A needle drum turns in steps on this part, driven by a belt, while a 14 mm pusher runs back and forth through its middle. Distances run along the axis from the outer face of the plate that holds the bearings. A pulley with a 25 mm bore sits from -18 to 2 mm, with an M4 set screw at -11 mm. Two bearings, 25 x 37 x 7 mm, fill 2 to 16 mm. Their cap's screw heads, on a 24 mm radius, reach 19.9 mm.

The drum has a 25 mm bore, a 5 mm web that begins at 26 mm, and holes on a 19 mm radius for three evenly spaced M3 screws and, opposite one of them, a 3 mm dowel. It must run true within 0.03 mm. Peak torque is 3.6 N m. Needles are handled close by, so rust isn't allowed. We need 40 a year.

The pusher asks for a hollow shaft: a 15 mm bore gives it 0.5 mm all round and leaves a 5 mm wall under the bearings. Torsion at 3.6 N m is only about 1.4 MPa, so 303 stainless is strong enough, and it turns well and doesn't rust.

One 25 mm diameter carries pulley and bearings, so both slide on from the same end. A 28 mm shoulder stops the bearings on their inner rings only. Next comes a 48 mm flange for the drum, from 20.5 to 26 mm, which passes the cap's screw heads by 0.6 mm and gives the M3 screws 5.5 mm of thread.

The drum centres on a short pilot and rests against the flange. A dowel hole fixes its angle. The pilot is turned in a collet that grips the bearing seat, which keeps both true to each other. The drum still has 0.02 mm of play on the pilot, most of the 0.03 mm allowed, so it is set true with a dial gauge and screwed down before the dowel hole is reamed through both. A milled flat, 1 mm deep, takes the pulley's set screw.

CAD program (CadQuery, mm):

```python
"""Spindle. Along z, with z = 0 at the outer face of the plate that holds the bearings: pulley seat, bearing seat, shoulder, collar and the drum's pilot."""

import math
import cadquery as cq


def circle_of(radius, angles):
    return [(radius * math.cos(math.radians(a)), radius * math.sin(math.radians(a))) for a in angles]


LEAD_IN = 0.5
DRUM_BEARING_W = 7
DRUM_LIP = 2
SPINDLE_D = 25
SPINDLE_BORE = 15
DRUM_WEB = (26, 31)
DRUM_HOLES, DRUM_DOWEL = circle_of(19, (0, 120, 240)), circle_of(19, [180])
PULLEY_Y = -18
PULLEY_W = 14


def turned(profile):
    """Revolves (diameter, z) points about z."""
    return cq.Workplane("XZ").polyline([(d / 2, z) for d, z in profile]).close().revolve(360, (0, 0, 0), (0, 1, 0))


d, shoulder, collar, (seat, end) = SPINDLE_D - 0.01, DRUM_LIP + 2 * DRUM_BEARING_W, DRUM_WEB[0] - 5.5, DRUM_WEB

part = turned([(SPINDLE_BORE, PULLEY_Y), (d - 1, PULLEY_Y), (d, PULLEY_Y + LEAD_IN), (d, shoulder), (SPINDLE_D + 3, shoulder), (SPINDLE_D + 3, collar),
               (48, collar), (48, seat), (d - 0.01, seat), (d - 0.01, end - 0.3), (d - 0.61, end), (SPINDLE_BORE, end)])
part = (
    part.copyWorkplane(cq.Workplane("XY", origin=(0, 0, seat)))
    .pushPoints(DRUM_HOLES)
    .hole(3)
    .pushPoints(DRUM_DOWEL)
    .cskHole(3, 3 + 2 * LEAD_IN, 90)
)

# flat for the set screw
flat = cq.Workplane("XY", origin=(SPINDLE_D / 2 - 1, 0, PULLEY_Y + PULLEY_W / 2)).box(
    SPINDLE_D / 2 + 1, 20, 8, centered=(False, True, True)
)

result = part.cut(flat)
```
